On a remote camera head, this arm hangs on the pan motor's shaft and holds a level tube that carries the rest of the head. Origin: the shaft's axis, 1 mm below the motor. z points down, x back.

- Shaft: a 29.96 mm nose, 12 mm long, with a 14 mm bore. Its end has six M4 threads on a 22 mm circle and a 3 mm dowel at x = -11.
- The motor is 88 mm across. The housing above it begins at z = -41.
- Tube: 29.96 mm outside, 26 mm inside, axis along x at z = 8, its end at x = 80. It must slide for balancing, then hold 15 N m of twist without a key.
- An M6 adjusting rod runs parallel at z = 39, with a nut on each side of its support.
- Four leads, up to 3 mm thick, pass from shaft to tube and must be reachable. For their plugs, any closed way must be at least 14 mm across.
- Outdoors. 12 a year.

The tube's axis is only 9 mm below the motor, so its clamp has to rise beside the motor. The block spans z = -12.5 to 28.5 and begins at x = 50, 6 mm clear of the motor's side.

Twist decides the clamp. The socket is 45 mm deep and slit by a saw right down to its floor, so that its jaws can close on the tube, except close to the floor, which ties them together. Two M5 screws at about 4.5 kN each give 2 × 4,500 × 0.15 × 0.030 = 40 N m if all their force reaches the tube. Some is lost in bending the block, so the grip is to be tested against the 15 N m.

At the shaft, a 12 mm socket centres the arm, and the six screws pull on a 4 mm web. The leads lie in a channel open from below, which leads to a 14 mm hole into the tube. Threads for a cover stand beside it. A lug 12 mm thick takes the adjusting rod.

It is milled from 6061, tumbled and anodised. The slit is that of a 100 mm saw, whose centre runs 27 mm outside the ears. That of a 63 mm saw would run only 8.5 mm outside them, and with a 16 mm bore that leaves no room for the arbor's collar. With the larger saw the slit starts at x = 38 on the arm's side instead of 50.

The part in FreeCAD (millimetres):

```python
"""Pan arm. z points down from the pan motor, x back along the tube."""

import math
import FreeCAD as App
import Part
from FreeCAD import Vector

PITCH = {3: 0.5, 5: 0.8}
CLEAR = {4: 4.5, 5: 5.5, 6: 6.6}
LEAD_IN = 0.5
CABLE_WAY = 14
CAN_D = 88
CAN_L = 40
CAN_CHAMFER = 6
AXIS_BORE = 30
SHAFT_BORE = CABLE_WAY
SHAFT_SCREW_R = 11
SHAFT_SCREWS = 6
LABYRINTH, SOCKET_DEPTH, WEB, HUB_ROOM, CHANNEL_W = 1, 12, 4, 31, 12
OUTPUT_Z = CAN_L + LABYRINTH
ROLL_DROP = 280
ARM_H = 28.5
EDGE = 2
ARM_TUBE = 30
PAN_TUBE_Z = ROLL_DROP - 49
PAN_BLOCK = (50, 125)
PAN_TUBE_START = 80
BLOCK_SIDE = 20.5
PINCH, EAR, EAR_SCREW, EAR_SEAT, SLIT_W, SAW_D, SAW_REACH = 5, 32, 23, 12, 1.6, 100, 9  # the saw is large enough for its arbor's collar to pass the ears
PAN_SAW_STOP = PAN_BLOCK[1] - PAN_TUBE_START  # the pan tube is held by friction alone, so its socket is slit down to the floor
BLOCK_SCREWS = (8, 22)
PAN_WELL = (44, 74)
ROD_Z = PAN_TUBE_Z - 31
ROD_LUG = (110, 122)
PAN_COVER_SCREWS = [(x, y) for x in (24, 68) for y in (-12, 12)]
UP = Vector(0, 0, 1)
DOWN = Vector(0, 0, -1)
RIGHT = Vector(1, 0, 0)


def polar(r, angle):
    return r * math.cos(math.radians(angle)), r * math.sin(math.radians(angle))


def ring_of(r, count, start=0, z=0):
    return [Vector(*polar(r, start + k * 360 / count), z) for k in range(count)]


def lifted(places, by):
    return [place + Vector(0, 0, by) for place in places]


def bore(places, d, depth, lead=0, facing=UP):
    """Round cutters; facing points out of the material."""
    cutters = []
    for place in places:
        cutters.append(Part.makeCylinder(d / 2, depth, place, -facing))
        if lead:
            cutters.append(Part.makeCone(d / 2 + lead, d / 2, lead, place, -facing))
    return cutters


def tap_drill(d):
    return round(d - PITCH[d] + 0.01, 1)


def tapped(places, d, depth):
    """A blind thread, with its tap drill three pitches deeper."""
    return bore(places, d, depth) + bore(places, tap_drill(d), depth + 3 * PITCH[d])


def about(width, middle=0):
    return middle - width / 2, middle + width / 2


def panel(x, y, z, r):
    """A block with its upright edges rounded."""
    box = Part.makeBox(x[1] - x[0], y[1] - y[0], z[1] - z[0], Vector(x[0], y[0], z[0]))
    return box.makeFillet(r, [e for e in box.Edges if e.BoundBox.ZLength > 1])


def line(a, b):
    return Part.LineSegment(a, b).toShape()


def arc(a, middle, b):
    return Part.Arc(a, middle, b).toShape()


def neck(can_r, y, r):
    """The fillet between the can's circle and the arm's side at y: its ends and middle, from the circle outwards."""
    cy = y + math.copysign(r, y)
    centre = Vector(math.sqrt((can_r + r) ** 2 - cy ** 2), cy, 0)
    on_can = centre * (can_r / (can_r + r))
    on_side = Vector(centre.x, y, 0)
    towards = (on_can - centre) + (on_side - centre)
    return on_can, centre + towards * (r / towards.Length), on_side


def arm_plan(can_r, end, low, high, r):
    low_can, low_middle, low_side = neck(can_r, low, 12)
    high_can, high_middle, high_side = neck(can_r, high, 12)
    bend = r * (1 - math.sqrt(0.5))
    a, b = Vector(end - r, low, 0), Vector(end, low + r, 0)
    c, d = Vector(end, high - r, 0), Vector(end - r, high, 0)
    return Part.Face(Part.Wire([
        arc(low_can, low_middle, low_side),
        line(low_side, a),
        arc(a, Vector(end - bend, low + bend, 0), b),
        line(b, c),
        arc(c, Vector(end - bend, high - bend, 0), d),
        line(d, high_side),
        arc(high_side, high_middle, high_can),
        arc(high_can, Vector(-can_r, 0, 0), low_can),
    ]))


def rim(part, z):
    """The edges of the flat face at height z."""
    return [e for e in part.Edges if all(abs(v.Z - z) < 1e-4 for v in e.Vertexes)]


def shaft_screws(z):
    return ring_of(SHAFT_SCREW_R, SHAFT_SCREWS, 180 / SHAFT_SCREWS, z)


def hub_features(thick, channel):
    """What fits a link on a motor shaft, from its face at z = 0: socket, dowel hole, screw holes and the cable's way"""
    floor = SOCKET_DEPTH + WEB
    cutters = bore([Vector(0, 0, 0)], AXIS_BORE, SOCKET_DEPTH, LEAD_IN, DOWN)
    cutters += bore([Vector(0, 0, thick)], HUB_ROOM, thick - floor)
    cutters.append(panel((0, channel), about(CHANNEL_W), (floor, thick), 5))
    cutters += bore([Vector(0, 0, thick)], SHAFT_BORE, thick)
    cutters += bore(shaft_screws(floor), CLEAR[4], WEB)
    cutters += bore([Vector(-SHAFT_SCREW_R, 0, floor)], 3.1, WEB)
    return cutters


def block_screws(end, z):
    return [Vector(end - back, EAR_SCREW, z + EAR_SEAT) for back in BLOCK_SCREWS]


def tube_socket(start, end, z, saw_stop):
    """A blind seat for an arm tube along x, slit on its +y side, with two screws across the slit."""
    cutters = bore([Vector(end, 0, z)], ARM_TUBE, end - start, LEAD_IN, RIGHT)
    x, y, bottom = end - saw_stop, SAW_REACH, z - SLIT_W / 2
    a, b = Vector(x, y, bottom), Vector(x + SAW_D, y, bottom)
    c, d = Vector(x + SAW_D, y + SAW_D, bottom), Vector(x, y + SAW_D, bottom)
    slit = Part.Wire([
        line(a, b),
        line(b, c),
        line(c, d),
        arc(d, Vector(x - SAW_D / 2, y + SAW_D / 2, bottom), a),
    ])
    cutters.append(Part.Face(slit).extrude(Vector(0, 0, SLIT_W)))
    return cutters + pinch_holes(block_screws(end, z))


def pinch_holes(seats):
    return (
        bore(lifted(seats, 25), 9.5, 25)
        + bore(seats, CLEAR[PINCH], EAR_SEAT)
        + tapped(lifted(seats, -EAR_SEAT), PINCH, 9.5)
    )


PAN_TUBE_AT = ROLL_DROP - OUTPUT_Z - PAN_TUBE_Z
ROD_AT = ROLL_DROP - OUTPUT_Z - ROD_Z

start, end = PAN_BLOCK
top = 2 * PAN_TUBE_AT - ARM_H

plan = arm_plan(CAN_D / 2 - CAN_CHAMFER, end, -BLOCK_SIDE - 6, EAR, 4)
p = plan.extrude(Vector(0, 0, ARM_H))
p = p.fuse(panel(PAN_BLOCK, (-BLOCK_SIDE - 6, EAR), (top, 0), 4)).removeSplitter()
p = p.makeChamfer(EDGE, rim(p, ARM_H) + rim(p, top))
p = p.fuse(panel(ROD_LUG, about(18), (ARM_H, ROD_AT + 8), 2)).removeSplitter()

cutters = hub_features(ARM_H, PAN_WELL[1])
cutters.append(panel(PAN_WELL, about(CHANNEL_W), (PAN_TUBE_AT, ARM_H), 5))
cutters += tube_socket(PAN_TUBE_START, end, PAN_TUBE_AT, PAN_SAW_STOP)
cutters += bore([Vector(PAN_TUBE_START, 0, PAN_TUBE_AT + 5)], 14, 14, facing=RIGHT)
cutters += bore([Vector(end, 0, ROD_AT)], CLEAR[6], end - ROD_LUG[0], facing=RIGHT)
cutters += tapped([Vector(*spot, ARM_H) for spot in PAN_COVER_SCREWS], 3, 6)
for cutter in cutters:
    p = p.cut(cutter)

result = p.removeSplitter()
Part.show(result)
```
